At the far end of a toothed-belt conveyor, an idler wheel turns on two bearings. This piece is the fixed axle inside them, and the belt is tightened by moving it. Distances are from the wheel's middle, along the axis.
- Two side plates, 8 mm thick, have inner faces at ±22.5 mm. Their slots are 10.4 mm wide and run along the belt.
- Bearings 15 × 32 × 9 mm have outer faces at ±16.5 mm. Loose spacer rings, bore 15.2 mm, fill the gap to the plates.
- A 14.6 mm land in the wheel lies between the outer rings. The wheel needs a little end play.
- Two M4 screws, in the middle of each plate's thickness, pull the axle outward. It is then locked from outside the plates.
- Belt load: 600 N.
- Three a station, 180 a year, indoors.

Everything on this axle lies on one centreline, so it is turned from C45, from both ends, and its two bearing seats are ground.

A collar 15 mm long stands between the bearings. The wheel's land is 14.6 mm, so the difference gives the wheel 0.4 mm of end play. The collar is 19 mm in diameter and touches only the inner rings.

The 15 mm seats end 22.3 mm from the middle, 0.2 mm short of each plate's inner face. Tightening the nuts therefore clamps plate, spacer, bearing and collar as one stack, and not the axle's shoulder.

Both ends are M10, 18 mm long, and slide in the slots. They leave room outside the plate for a washer and a thin nut. An M4 cross thread at ±26.5 mm takes each tightening screw. At the thread's root, 300 N × 4.2 mm gives about 24 MPa.

The nuts load the axle far more than the belt does. The cross thread leaves only about 21 mm² of the M10 end, and a usual M10 torque of 40 N m would pull with 20 kN, about 950 MPa, and break it. The nuts must therefore be tightened to 8 N m and no more: 8 N m / (0.2 × 10 mm) is 4 kN, or about 190 MPa, and C45 yields at about 300 MPa. At a friction of 0.15, that still holds 600 N at each plate, against the belt's 300 N.

The part in CadQuery (millimetres):

```python
"""Idler axle, along z from one end; the wheel's middle is at z = 40.3."""

import cadquery as cq

SIDES = (-1, 1)
BEAM_W = 45
END_T = 8
IDLER_BEARING, IDLER_SEAT = (15, 32, 9), 16.5
AXLE_END = (10, 18)
AXLE_PLAY = 0.4
JACK_SCREW = (4, 70)

AXLE_L = BEAM_W - AXLE_PLAY + 2 * AXLE_END[1]
AXLE_COLLAR = 19
AXLE_SEAT = AXLE_L / 2 - IDLER_SEAT + IDLER_BEARING[2]

(d, end), r, collar = AXLE_END, IDLER_BEARING[0] / 2, AXLE_COLLAR / 2
half = [(0, 0), (d / 2 - 1, 0), (d / 2, 1), (d / 2, end), (r - 0.5, end), (r, end + 0.5), (r, AXLE_SEAT), (collar, AXLE_SEAT)]

axle = (
    cq.Workplane("XZ")
    .polyline(half + [(u, AXLE_L - z) for u, z in half[::-1]])
    .close()
    .revolve(360, (0, 0), (0, 1))
)
holes = (
    cq.Workplane("YZ")
    .pushPoints([(0, (AXLE_L + s * (BEAM_W + END_T)) / 2) for s in SIDES])
    .circle(JACK_SCREW[0] / 2)
    .extrude(d, both=True)
)

result = axle.cut(holes)
```
